- Backbone of a PCR cycler's removable module: three heated bays, 104 apart. Sizes in mm.
- Datums: plate underside, centre plane, line of bay centres.
- It rests on chassis walls 312 apart outside, a front ledge and two guide posts. M4 thumb screws: 135 either side, 152 ahead; 52 either side, 134 behind, over the posts.
- The posts, 14 thick, also steer it at connector level. The plug, 66 x 16, faces down 80 below, 106 behind.
- Each bay: heat sink, 92 x 130, from below, screws at 24 and 58 from centre; the 35 x 73 block stack stands directly on it.
- Hinge posts: 120 behind, aimed by 4 mm dowels.
- Lid hooks pull up 69 N each, through screws 22 ahead and behind: two hooks at 52 either side, one at 152.
- Three upright circuit boards, 92 x 64, hang at the rear between walls 309 apart.
- Drip pan on each bay: M4 screws 27 either side, 71 ahead and behind. Wires pass down through two grommets, in 6 mm holes 11 either side, 71 behind, and through the middle of each hinge post.
- Plastic shell on top, 2.9 mm tapping screws from below: 52 either side, 97 ahead and 89 behind; 153.5 either side, 45 ahead and 81 behind, which also hold the grip pockets.
- 2,500 a year.

Bays, guide holes and connector must keep their places relative to each other, so one bent sheet holds them all. It is 5052-H32, 3.04 mm thick, which takes bends with an inside radius equal to its thickness. Laser and brake suit 2,500 a year. Two kinds of hole need more than a laser's 0.1 mm or so, and it cuts them small. The 22 for self-clinching nuts and standoffs, 4.2 mm, may be 0.08 mm over size but not under, and are reamed while the sheet is flat. The six dowel holes, 4.02 mm, are reamed in a jig after bending.

The deck is 316 mm wide and spans the chassis walls. Its rear turns down as a flange 301 mm wide, 4 mm clear of each wall, and carries the circuit boards. Only the flange's middle 132 mm turn forward again, for the plug and two 14.5 mm guide holes.

Each bay has a 68 x 100 mm window, so the block stack sits on the sink itself. The sink overlaps the window by 12 mm at the sides and 15 mm at the ends, and closes it.

Webs 36 mm wide remain between windows. Two hooks pull 137 N on a web, 36 mm inside the sink screws: 68.5 x 36 / 49 mm³ = 50 MPa, about a quarter of yield.

The model, in build123d:

```python
"""Module plate. Its underside lies at z = 189 and the line of bay centres at y = 97; y runs to the rear."""

from math import radians, tan
from build123d import *

GRIP_Y = 115
GRIP_L = 112
GRIP_EAR = (153.5, GRIP_L / 2 + 7)
GRIP_SCREWS = [(s * GRIP_EAR[0], GRIP_Y + e * GRIP_EAR[1]) for s in (-1, 1) for e in (-1, 1)]
SHEET = 1.52
PLATE_T = 3.04
CLINCH = {3: 4.2, 4: 5.4, 5: 6.4}  # holes for self-clinching nuts, by thread
CHASSIS_HALF = 156
CHASSIS_REAR = 270
SINK_Z = 189
INNER_HALF = CHASSIS_HALF - SHEET
PANEL_Y = CHASSIS_REAR - SHEET
DUCT_FRONT = -92
DOCK_Y, DOCK_Z, DOCK, DOCK_EAR = 203, 109, (66, 16), 40
PLATE_HALF, FLANGE_Y, FLANGE_HALF = CHASSIS_HALF + 2, PANEL_Y - 18, INNER_HALF - 4
MODULE_GUIDES = [(-52, 231), (52, 231)]
GUIDE_D = 14
DECK_NUTS = [(-135, -55), (135, -55)]
MODULE_HOLE = 5.5
DECK_SCREWS = DECK_NUTS + MODULE_GUIDES
DRIVER_Z = 151
DRIVER_HOLES = [(x, y) for x in (-41.5, 41.5) for y in (-27.5, 27.5)]
BAY, BLOCK_Y = 104, 97
BAYS = (-BAY, 0, BAY)
PAN_SCREWS, GROMMETS, GROMMET_HOLE = [(x, y) for x in (-27, 27) for y in (-71, 71)], [(-11, 71), (11, 71)], 6
SINK_SCREWS = [(x, y) for x in (-24, 24) for y in (-58, 58)]
STRIP_SCREWS = [(x, BLOCK_Y + y) for x in (-1.5 * BAY + 4, -BAY / 2, BAY / 2, 1.5 * BAY - 4) for y in (-22, 22)]
SHELL_SCREWS = [(x, y) for y in (0, 186) for x in (-BAY / 2, BAY / 2)]
HINGE = (120, 10)
POST_SCREWS = [(-10.5, 0), (10.5, 0)]
WIRE_BORE = 8
POST_PINS = [(-12, 24), (12, 24)]
POST_PIN = 4
SLIP = 0.02
DOWN = (Align.CENTER, Align.CENTER, Align.MAX)
CUT = Mode.SUBTRACT


def slope(degrees):
    return tan(radians(degrees))


def across(points, x0, x1):
    """A side profile of (y, z) or (y, z, corner radius), drawn from x0 to x1."""
    with BuildPart() as prism:
        with BuildSketch(Plane.YZ.offset(x0)) as side:
            Polygon(*[p[:2] for p in points], align=None)
            for y, z, r in (p for p in points if len(p) > 2):
                fillet(side.vertices().sort_by_distance((y, z, 0))[0], r)
        extrude(amount=x1 - x0, dir=(1, 0, 0))
    return prism.part


def pegs(places, z0, z1, d, draft=0):
    """Bosses or holes of diameter d at z0, which widen by their draft toward z1."""
    h, way = abs(z1 - z0), (0, 0, z1 - z0)
    return [Solid.make_cone(d / 2, d / 2 + h * slope(draft), h, Plane((x, y, z0), z_dir=way)) if draft else Solid.make_cylinder(d / 2, h, Plane((x, y, z0), z_dir=way)) for x, y in places]


def on_both_sides(solid):
    return [solid, solid.mirror(Plane.YZ)]


def folded(plane, middle_line, t, start, end):
    """Sheet of thickness t along a bent line, with an inside radius of t."""
    with BuildPart() as sheet:
        with BuildSketch(plane.offset(start)):
            with BuildLine():
                FilletPolyline(*middle_line, radius=1.5 * t)
            trace(line_width=t)
        extrude(amount=end - start, dir=plane.z_dir)
    return sheet.part


def about(centre, places):
    return [(centre[0] + x, centre[1] + y) for x, y in places]


def in_bays(places):
    return [p for x in BAYS for p in about((x, BLOCK_Y), places)]


def dock_cutout(t, z):
    with BuildPart() as cutout:
        with Locations((0, DOCK_Y, z)):
            Box(DOCK[0] + 0.6, DOCK[1] + 0.6, t, align=DOWN)
        add(pegs([(-DOCK_EAR, DOCK_Y), (DOCK_EAR, DOCK_Y)], z, z - t, CLINCH[3]))
    return cutout.part


h, on_posts = PLATE_T / 2, lambda places: in_bays(about((0, HINGE[0]), places))
line = [(DUCT_FRONT - 2, SINK_Z + h), (FLANGE_Y + h, SINK_Z + h), (FLANGE_Y + h, DOCK_Z + h), (DOCK_Y - 13, DOCK_Z + h)]
with BuildPart() as plate:
    add(folded(Plane.YZ, line, PLATE_T, -PLATE_HALF, PLATE_HALF))
    add(on_both_sides(across([(FLANGE_Y - 6, 0), (300, 0), (300, 200), (FLANGE_Y - 6, 200)], FLANGE_HALF, 200)), mode=CUT)  # the flange hangs between the chassis walls
    add(on_both_sides(across([(0, 0), (300, 0), (300, DOCK_Z + 6.5), (0, DOCK_Z + 6.5)], MODULE_GUIDES[1][0] + GUIDE_D, 200)), mode=CUT)  # only its middle turns forward, for dock and guides
    with BuildSketch(Plane.XY.offset(SINK_Z)):
        with Locations(*in_bays([(0, 0)])):
            Rectangle(68, 100)  # the stack; the heat sink shuts it from below
        for places, d in ((STRIP_SCREWS, CLINCH[3]), (DECK_SCREWS, MODULE_HOLE), (SHELL_SCREWS + GRIP_SCREWS + in_bays(SINK_SCREWS), 3.4), (on_posts(POST_SCREWS) + in_bays(PAN_SCREWS), 4.5),
                          (on_posts(POST_PINS), POST_PIN + SLIP), (on_posts([(0, 0)]), WIRE_BORE + 0.8), (in_bays(GROMMETS), GROMMET_HOLE)):
            with Locations(*places):
                Circle(d / 2)
    extrude(amount=PLATE_T, mode=CUT)
    with BuildSketch(Plane.XZ.offset(-FLANGE_Y)):
        with Locations(*[p for x in BAYS for p in about((x, DRIVER_Z), DRIVER_HOLES)]):
            Circle(CLINCH[3] / 2)
    extrude(amount=-PLATE_T, mode=CUT)
    add([dock_cutout(PLATE_T, DOCK_Z + PLATE_T), *pegs(MODULE_GUIDES, DOCK_Z, DOCK_Z + PLATE_T, GUIDE_D + 0.5)], mode=CUT)
    add(pegs(on_posts(POST_SCREWS)[2:4], DOCK_Z, DOCK_Z + PLATE_T, 5), mode=CUT)  # a long key reaches the middle post's screws

result = plate.part
```
